- Links a robot's hip pitch drive to its hip roll drive.
- Datum: hip centre; z outward along the pitch axis, x back along the roll axis.
- Pitch output: flat, 76 mm across, at z = −70; M6 threads on a 56 mm circle at 30°, 90° and so on from x; two 8 mm pins at 60° and 300°.
- Roll drive: 91 mm case with a chamfered rear edge, slid in from the front. Its 96 mm collar stops at x = 84.5. M4 radial threads at x = 90, at 30°, 90°, 270° and 330° from +z.
- An arm for the front bearing bolts on at x = −44: M4 at y = 0 and ±14, 6 mm pins at y = ±22, all at z = −64.
- The leg's carrier sweeps a radius of 55 round the roll axis between them.
- A cable clip needs an M3 thread at the rear, z = −63.
- Peak torque: 342 N m pitch, 178 roll. 200 a year.

The carrier's sweep leaves the space beyond 55 mm free, so the bracket is a flat base behind it with a ring standing at the rear. Both come from one 7075 block, milled in four set-ups.

The base lies from z = −70 to −58. Its 12 mm take the sunk M6 heads, with 5.5 mm left beneath. Toward the ring it is 68 mm wide, and the roll torque twists it with 178 N m. The pitch torque also pushes the ring sideways: the front bearing and the roll drive's own lie 112 mm apart, so with up to 342/0.112 = 3,050 N. That acts 64 mm from the middle of the base's thickness, and adds 195 N m. Both peaks together give about 3.4 × 373,000/(68 × 12²) = 130 MPa. So thick a block of 7075 yields in shear at some 200 MPa, so the base holds.

The ring is 22 mm long with a wall of 5.5. Its bore has no lead-in: the inner mouth would need a back-chamfering cutter, put through the bore, and the drive's chamfer does that job already. The four radial screws lie at the ring's sides and opposite the base, where a driver can reach them.

The front end is tapped for the arm, and drilled for the two pins that take the bearing's side load.

CAD program (build123d, mm):

```python
"""Hip bracket."""

from dataclasses import dataclass, replace
from math import acos, atan2, copysign, cos, dist, pi, radians, sin, tan
from build123d import *

SLIP = 0.04  # play on a diameter that slides or is bonded
JOURNAL = 0.008
X, Y, Z = Vector(1, 0, 0), Vector(0, 1, 0), Vector(0, 0, 1)
CUT = Mode.SUBTRACT
HERE = Location()


def frame(origin, z, x):
    return Location(Plane(origin, x_dir=x, z_dir=z))


def flip(place):
    """The same place on the robot's right side. A piece that is symmetric about its own XZ plane lies there as its mirror image."""
    p = Plane(place)
    return frame(*(Vector(-v.X, v.Y, v.Z) for v in (p.origin, p.z_dir, p.x_dir)))


def polar(radius, angle):
    return radius * cos(radians(angle)), radius * sin(radians(angle))


def circle_of(d, angles, z=0):
    return [Pos(*polar(d / 2, a), z) for a in angles]


def spokes(d, angles, z=0):
    """Places round a cylinder, with their z pointing outward."""
    return [frame((*polar(d / 2, a), z), (*polar(1, a), 0), Z) for a in angles]


def evenly(count, start=0):
    return [start + 360 * k / count for k in range(count)]


def disc(d, u=0, v=0):
    return Face(Wire.make_circle(d / 2, Plane((u, v, 0))))


def belt(*wheels):
    """The outline drawn anticlockwise round wheels (u, v, r). A wheel of radius 0 is a corner; one of negative radius presses in from outside."""
    normals = []
    for a, b in zip(wheels, wheels[1:] + wheels[:1]):
        normals.append(atan2(b[1] - a[1], b[0] - a[0]) - acos(max(-1, min(1, (1 + 1e-9) * (a[2] - b[2]) / dist(a[:2], b[:2])))))
    edges = []
    for k, wheel in enumerate(wheels):
        on = lambda w, angle: Vector(w[0] + w[2] * cos(angle), w[1] + w[2] * sin(angle))
        come, go = normals[k - 1], normals[k]
        sweep = copysign((copysign(1, wheel[2]) * (go - come) + 1e-9) % (2 * pi), wheel[2])
        if abs(wheel[2] * sweep) > 1e-4:
            edges.append(Edge.make_three_point_arc(on(wheel, come), on(wheel, come + sweep / 2), on(wheel, go)))
        start, end = on(wheel, go), on(wheels[(k + 1) % len(wheels)], go)
        if (end - start).length > 1e-5:
            edges.append(Edge.make_line(start, end))
    return Face(Wire(edges))


def anticlockwise(points):
    return points if sum(a[0] * b[1] - a[1] * b[0] for a, b in zip(points, points[1:] + points[:1])) >= 0 else points[::-1]


def outline(*corners):
    """A polygon through corners (u, v), or (u, v, r) where they are rounded."""
    corners, wheels = anticlockwise(corners), []
    for k, corner in enumerate(corners):
        r, here = (corner[2] if len(corner) > 2 else 0), Vector(*corner[:2])
        back, ahead = ((Vector(*corners[i % len(corners)][:2]) - here).normalized() for i in (k - 1, k + 1))
        centre = here + (back + ahead).normalized() * (r / sin(acos(back.dot(ahead)) / 2)) if r else here
        wheels.append((centre.X, centre.Y, copysign(r, ahead.cross(back).Z)))
    return belt(*wheels)


def twin(*half):
    """The corners of an outline that is symmetric about u = 0, from those of one half."""
    return [*half, *((-c[0], *c[1:]) for c in half[::-1] if c[0])]


def blend(radius, first, *others):
    """Outlines of lines and arcs run together, with their hollow corners rounded."""
    wire = first.fuse(*others).clean().faces()[0].outer_wire()
    edges = [(e @ 0, e @ 0.5, e @ 1) for e in wire.order_edges()]
    if sum(a.cross(m).Z + m.cross(b).Z for a, m, b in edges) < 0:
        edges = [e[::-1] for e in edges[::-1]]
    runs = []  # start, end, and the centre and signed radius of an arc
    for a, m, b in edges:
        turn = (m - a).normalized().cross((b - m).normalized()).Z
        arc = Edge.make_three_point_arc(a, m, b) if abs(turn) > 1e-7 else None
        runs.append((a, b, arc and arc.arc_center, arc and copysign(arc.radius, turn)))

    def off(run, p):
        """How far p lies outside a run, and the way outward."""
        a, b, centre, r = run
        out = (p - centre).normalized() * copysign(1, r) if r else (b - a).normalized().cross(Z)
        return ((p - centre).dot(out) - r if r else (p - a).dot(out)), out

    wheels = []
    for before, run in zip(runs[-1:] + runs, runs):
        p = run[0]
        turn = off(before, p)[1].cross(off(run, p)[1]).Z
        if turn > 1e-4:
            wheels.append((p.X, p.Y, 0))
        elif turn < -1e-4:
            for _ in range(20):
                (g, u), (h, v) = off(before, p), off(run, p)
                p += (v.cross(Z) * (radius - g) - u.cross(Z) * (radius - h)) / u.cross(v).Z
            wheels.append((p.X, p.Y, -radius))
        if run[3]:
            wheels.append((run[2].X, run[2].Y, run[3]))
    return belt(*(w for w, last in zip(wheels, wheels[-1:] + wheels) if dist(w, last) > 1e-4))


def prism(axis, start, end, sketch, mode=Mode.ADD, at=HERE):
    """Extrudes a sketch along an axis. Its (u, v) are (y, z) along X, (x, z) along Y and (x, y) along Z."""
    plane = Plane.YZ.offset(start) if axis == X else Plane.XZ.offset(-start) if axis == Y else Plane.XY.offset(start)
    way = (at * Pos(axis)).position - at.position
    extrude(sketch.moved(at * plane.location), abs(end - start), way * copysign(1, end - start), mode=mode)


def section_of(*corners):
    """A half section in the XZ plane from corners (diameter, z), or (diameter, z, chamfer); a negative chamfer is a radius."""
    points = []
    for k, corner in enumerate(corners):
        here, size = Vector(corner[0] / 2, corner[1]), corner[2] if len(corner) > 2 else 0
        if size > 0:
            for other in corners[k - 1], corners[(k + 1) % len(corners)]:
                points.append(tuple(here + (Vector(other[0] / 2, other[1]) - here).normalized() * size)[:2])
        else:
            points.append((here.X, here.Y, -size))
    return outline(*points).moved(Plane.XZ.location)


METRIC = {2: (0.4, 2.4, 3.8, 4.4, 1.5), 2.5: (0.45, 2.9, 4.5, 5, 2), 3: (0.5, 3.4, 5.5, 6, 2.5),
          4: (0.7, 4.5, 7, 7.5, 3), 5: (0.8, 5.5, 8.5, 9, 4), 6: (1, 6.6, 10, 11, 5)}
LENGTHS = 3, 4, 5, 6, 8, 10, 12, 14, 16, 18, 20, 25, 30, 35, 40


@dataclass(frozen=True)
class Screws:
    """Like screws. A seat lies under the head (on top of a sunk or set screw) with z toward the driver; the thread begins a grip below it."""
    kind: str
    d: float
    grip: float
    seats: list
    hold: float = 0  # the most thread that there is room for; twice the diameter if left out

    @property
    def length(self):
        return max(n for n in LENGTHS if n <= self.grip + (self.hold or 2 * self.d) + 1e-6)

    @property
    def name(self):
        return f"{self.kind} screw M{self.d:g}x{self.length}"

    def at(self, place):
        return replace(self, seats=[place * seat for seat in self.seats])

    def both(self):
        """With their twins across x = 0."""
        return replace(self, seats=self.seats + [flip(seat) for seat in self.seats])

    def threads(self):
        """As a bought unit lists its tapped holes."""
        ends = [[list((seat * Pos(0, 0, -z)).position) for z in (self.grip, self.length + 1)] for seat in self.seats]
        return [{"male": False, "d": self.d, "pitch": METRIC[self.d][0], "from": a, "to": b} for a, b in ends]


def pierce(seats, *corners):
    tool = Solid.revolve(section_of(*corners), 360, Axis.Z)
    with Locations(*seats):
        add(tool, mode=CUT)


def clear(screws, above=0.0, past=1.0):
    """Clearance holes, with their countersink, or with a counterbore that reaches so far above the seat."""
    _, hole, _, room, _ = METRIC[screws.d]
    low = [(hole, -screws.grip - past), (0, -screws.grip - past)]
    if screws.kind == "Sunk":
        head = 2.24 * screws.d + 0.04
        pierce(screws.seats, (0, 0.6), (head + 1.2, 0.6), (hole, (hole - head) / 2), *low)
    elif above:
        pierce(screws.seats, (0, above), (room, above), (room, 0), (hole, 0), *low)
    else:
        pierce(screws.seats, (0, 0), (hole, 0), *low)


def tap(screws, through=0.0, shared=False):
    """Tapped holes: blind ones with their drill's run-out and point, or through a wall of that thickness. Those of a shared piece take the longest screw."""
    pitch, d, top = METRIC[screws.d][0], screws.d, 1 - screws.grip
    if through:
        pierce(screws.seats, (0, top), (d, top), (d, top - through - 2), (0, top - through - 2))
    else:
        full, core = -(screws.grip + screws.hold if shared else screws.length) - 1.5 * pitch, d - pitch
        pierce(screws.seats, (0, top), (d, top), (d, full), (core, full), (core, full - 2 * pitch), (0, full - 2 * pitch - core / 2 * tan(radians(20))))


def drilled(seats, d, depth, point=140):
    """Plain blind holes, with their drill's point."""
    pierce(seats, (0, 1), (d, 1), (d, -depth), (0, -depth - d / 2 / tan(radians(point / 2))))


BEARINGS = {"688": (8, 16, 5), "6801": (12, 21, 5), "6802": (15, 24, 5), "6803": (17, 26, 5), "6808": (40, 52, 7), "32904": (20, 37, 12), "GE12": (12, 22, 10)}


def bearing_journal(number):
    return BEARINGS[number][0] + JOURNAL


CLIP_TAB = 1.6


def clip_screw(place):
    return Screws("Cap", 3, CLIP_TAB, [place * Pos(0, 0, CLIP_TAB)], 6.4)


RING_FACE = -6
LIP = 1.5  # length of the centring lips and pilots
ROTOR_SEAT, WEB = 11, 3.5  # the seat holds both rotor bearings; under a long cup it stands on a web and reaches into the wave generator
BOARD = 1.6
CAP_SPIGOT = 4.5
CAP_PLATE = 1.5
BOARD_ROOM = 2.9
BOSS, BOSS_SUNK, BOSS_WEB = 3, 2, 5.5  # thickness of the flexspline's boss, its depth in the output ring, and what is left of that ring before it
HUB, HUB_SCREW_Z = 9, 4.5  # height of an output hub, and of its radial screws
BETWEEN = evenly(6, 30)
PHASES = (150, 180, 210)
THERMISTOR = (165, 195)
THERMISTOR_PIN = 1


@dataclass(frozen=True)
class Board:
    name: str
    d: float
    bore: float
    screws: tuple  # their circle and angles
    plugs: tuple  # where each lies; it runs along x
    contacts: int  # a plug's power contacts for each pole, of 40 A each
    pins: tuple  # circle of the stator's terminal pins, and the size of a phase's
    cans: tuple  # where each bus capacitor stands
    pad: tuple  # the gap pad over the bridge: the circle that it lies in, and the x at which it ends
    magnets: tuple  # outside of the output's encoder magnet and of the rotor's

    plug_length = property(lambda s: 12 + 8 * s.contacts)
    terminals = property(lambda s: [(polar(s.pins[0] / 2, a), s.pins[1] if a in PHASES else THERMISTOR_PIN) for a in PHASES + THERMISTOR])

    def screws_at(self, z, hold):
        return Screws("Cap", 2, BOARD, circle_of(*self.screws, z), hold)


MEDIUM_BOARD = Board("Medium driver board", 69, 14, (62, (90, 270)), ((0, 14), (0, -14)), 2, (60, 2), ((22, -11), (24.5, 0), (22, 11)), (53, -16.5), (18, 50))


@dataclass(frozen=True)
class Drive:
    name: str
    case: float  # outside of bearing, circular spline and motor housing
    band: tuple  # the gear housing's collar: its outside, and from where to where it reaches
    bearing: float  # depth of the output bearing
    race: float  # outside of its turning ring
    rollers: tuple  # their circle and size, and the bearing's static rating, kN
    output: tuple  # bolt circle and thread of the output, and the thread's length
    boss: tuple  # flexspline boss: diameter, bolt circle, thread
    gear: tuple  # pitch diameter, length, width of the circular spline
    ring: tuple  # bolt circle, thread and number of the bearing's screws
    motor: tuple  # stack, end winding, air gap diameter, rotor bore
    rotor_bearing: str
    tube: float  # cable tube
    board: Board
    mount: float  # thread of the radial screws in the case
    hub: float  # outside of the output hub
    ratio: int
    speed: float  # at the output, rad/s
    torque: tuple  # the motor's rated and peak, N m
    limits: tuple  # the highest mean and peak that the gear is allowed, N m; the board's current limit keeps to them
    reducer: str
    grams: tuple  # bearing; the reducer's fixed ring, output and input; stator; rotor

    long = property(lambda s: s.gear[1] > s.gear[0] / 2)  # a long cup; its gear housing carries the bearing and takes the radial screws
    stator = property(lambda s: s.case - 6)
    shaft = property(lambda s: bearing_journal(s.rotor_bearing))
    seat = property(lambda s: BEARINGS[s.rotor_bearing][1] + 4)  # outside of the rotor bearings' seat
    cup_room = property(lambda s: s.gear[0] + 1.4)
    pilot = property(lambda s: int(s.gear[0] + 3.5))  # of the circular spline, on both sides
    clamp = property(lambda s: 3.5 if s.boss[2] < 4 else 5.5)  # thickness of the flexspline's clamp ring
    spigot = property(lambda s: s.tube + 3)  # of the output ring, which centres the flexspline
    dowel = property(lambda s: (s.boss[2], 6 if s.boss[2] < 3 else 8))
    z_boss = property(lambda s: BOSS_SUNK - s.bearing)
    z_web = property(lambda s: s.z_boss + BOSS_WEB)
    z_gear = property(lambda s: s.z_boss - s.gear[1])
    z_joint = property(lambda s: s.z_gear - LIP * s.long)  # where the circular spline lies on the motor housing
    z_spline = property(lambda s: s.z_joint + s.gear[2])
    z_stop = property(lambda s: -s.band[2])  # where a link's sleeve begins
    z_room = property(lambda s: s.z_gear - (WEB if s.long else ROTOR_SEAT))
    z_seat = property(lambda s: s.z_room + ROTOR_SEAT)
    z_generator = property(lambda s: s.z_seat + 5 if s.long else s.z_boss - BOSS - s.clamp - 0.5)
    z_stack = property(lambda s: s.z_room - 1 - s.motor[1])
    z_coils = property(lambda s: s.z_stack - s.motor[0] - s.motor[1])
    z_board = property(lambda s: s.z_coils - BOARD_ROOM)
    z_cap = property(lambda s: s.z_board - BOARD - CAP_SPIGOT)
    length = property(lambda s: CAP_PLATE - s.z_cap)

    def output_screws(self, grip):
        return Screws("Cap", self.output[1], grip, circle_of(self.output[0], evenly(6), grip), self.output[2])

    def case_screws(self, sleeve, angles=BETWEEN):
        hold = min(1.95 * self.mount, (self.case - self.cup_room) / 2 - 0.4) if self.long else 2.1 * self.mount
        return Screws("Sunk", self.mount, (sleeve - self.case) / 2 - 0.2, spokes(sleeve - 0.4, angles, self.z_stop - 5.5), hold)

    def hub_screws(self, cup, angles=BETWEEN):
        return Screws("Sunk", self.mount, (cup - self.hub) / 2 - 0.2, spokes(cup - 0.4, angles, HUB_SCREW_Z), 1.8 * self.mount)

    @property
    def hub_bolts(self):
        return self.output_screws(HUB - self.output[1] - 0.5)

    @property
    def ring_screws(self):
        """They go into the gear housing of a long cup, and through the whole stack of a short gear."""
        circle, thread, count = self.ring
        grip, hold = (RING_FACE + self.bearing, 2.6 * thread) if self.long else (RING_FACE - self.z_joint, 3.4 * thread)
        return Screws("Cap", thread, grip, circle_of(circle, evenly(count), RING_FACE), hold)

    @property
    def stack_screws(self):
        """They draw a long cup's gear housing, circular spline and motor housing together."""
        grip = 20.5
        return Screws("Cap", 2.5, grip, circle_of(self.case - 5.2, evenly(6, 45), self.z_joint + grip))

    @property
    def boss_screws(self):
        return Screws("Cap", self.boss[2], BOSS_WEB + BOSS, circle_of(self.boss[1], (45, 90, 135, 225, 270, 315), self.z_web), self.clamp)

    @property
    def boss_dowels(self):
        """They carry the output torque from the flexspline."""
        return circle_of(self.boss[1], (0, 180), self.z_boss - BOSS)

    def stack_pins(self, z):
        """Their middles, in the joint at z."""
        return circle_of(self.ring[0], (15, 195), z)

    @property
    def board_screws(self):
        return self.board.screws_at(self.z_board, 3.4)

    @property
    def cap_screws(self):
        return Screws("Set", 3, 0, spokes(self.case - SLIP, (90, 270), self.z_cap + 2.6), 3)


HIP_ROLL = Drive("Hip roll drive", 91, (96, 12.5, 33.5), 19, 70, (66, 6, 21), (58, 5, 6.5), (40, 30, 4), (63.5, 34, 10), (82, 4, 6), (18, 5.5, 63, 51), "6803", 11,
                 MEDIUM_BOARD, 4, 0, 80, 7.3, (1.85, 5.6), (113, 178), "strain wave reducer, high-torque long cup set 25", (660, (230, 58, 162), 396, 133))
P_BEARING = -3
RING_NIP = 0.1  # the carrier's journal is so much shorter than the bearing's inner ring, whose width may be 0.075 under size


def leg_output_screws(grip):
    """They pass through the presser plate into the carrier."""
    return Screws("Cap", 6, grip - P_BEARING + RING_NIP, circle_of(56, evenly(6, 30), grip))


OUTPUT_PIN, OUTPUT_PIN_LENGTH = 8, 20  # two spring pins clock the output, and take the torque that the screws' friction doesn't
OUTPUT_PINS = circle_of(56, (60, 300), OUTPUT_PIN)


def output_pin_holes(at=HERE):
    pierce([at * pin for pin in OUTPUT_PINS], (0, 5), (OUTPUT_PIN, 5), (OUTPUT_PIN, -OUTPUT_PIN_LENGTH - 0.5), (0, -OUTPUT_PIN_LENGTH - 0.5))


PITCH_FACE = 70
ROLL_FACE = 51
PITCH_DRIVE = Pos(0, 0, -PITCH_FACE)
ROLL_DRIVE = frame((ROLL_FACE, 0, 0), -X, Z)
ROLL_SLEEVE = 102
ROLL_SLEEVE_LENGTH = 22
ROLL_CASE_SCREWS = HIP_ROLL.case_screws(ROLL_SLEEVE, (30, 90, 270, 330)).at(ROLL_DRIVE)
PITCH_OUTPUT_SCREWS = leg_output_screws(5.5).at(PITCH_DRIVE)
BRACKET_BASE = -58
IDLER_ARM = (-54, -44)
IDLER_ARM_SCREWS = Screws("Cap", 4, 5.5, [frame((IDLER_ARM[1] - 5.5, s, -64), -X, Z) for s in (-14, 0, 14)], 9)
IDLER_ROOT, IDLER_PIN = 29, (6, 16)  # half the width of the arm's root; two spring pins there take the bearing's side load, 5 kN each at the hip's peak torque
IDLER_PINS = [frame((IDLER_ARM[1], s, -64), -X, Z) for s in (-22, 22)]
BRACKET_CLIP = frame((ROLL_FACE - HIP_ROLL.z_stop + ROLL_SLEEVE_LENGTH, 0, -63), X, -Z)

front = ROLL_FACE - HIP_ROLL.z_stop
with BuildPart() as bracket:
    prism(Z, -PITCH_FACE, BRACKET_BASE, blend(12, disc(84), outline(*twin((IDLER_ROOT, IDLER_ARM[1]), (34, 0), (34, front + ROLL_SLEEVE_LENGTH))).rotate(Axis.Z, -90)))
    prism(X, front, front + ROLL_SLEEVE_LENGTH, belt((0, 0, ROLL_SLEEVE / 2), (-34, BRACKET_BASE, 0), (34, BRACKET_BASE, 0)))
    prism(X, front, front + ROLL_SLEEVE_LENGTH, disc(HIP_ROLL.case + SLIP), CUT)  # its mouth needs no lead-in: the drive's case has one
    clear(PITCH_OUTPUT_SCREWS, 10)
    output_pin_holes(PITCH_DRIVE)
    clear(ROLL_CASE_SCREWS)
    tap(IDLER_ARM_SCREWS)
    drilled(IDLER_PINS, IDLER_PIN[0], IDLER_PIN[1] / 2 + 0.5)
    tap(clip_screw(BRACKET_CLIP))

result = bracket.part
```
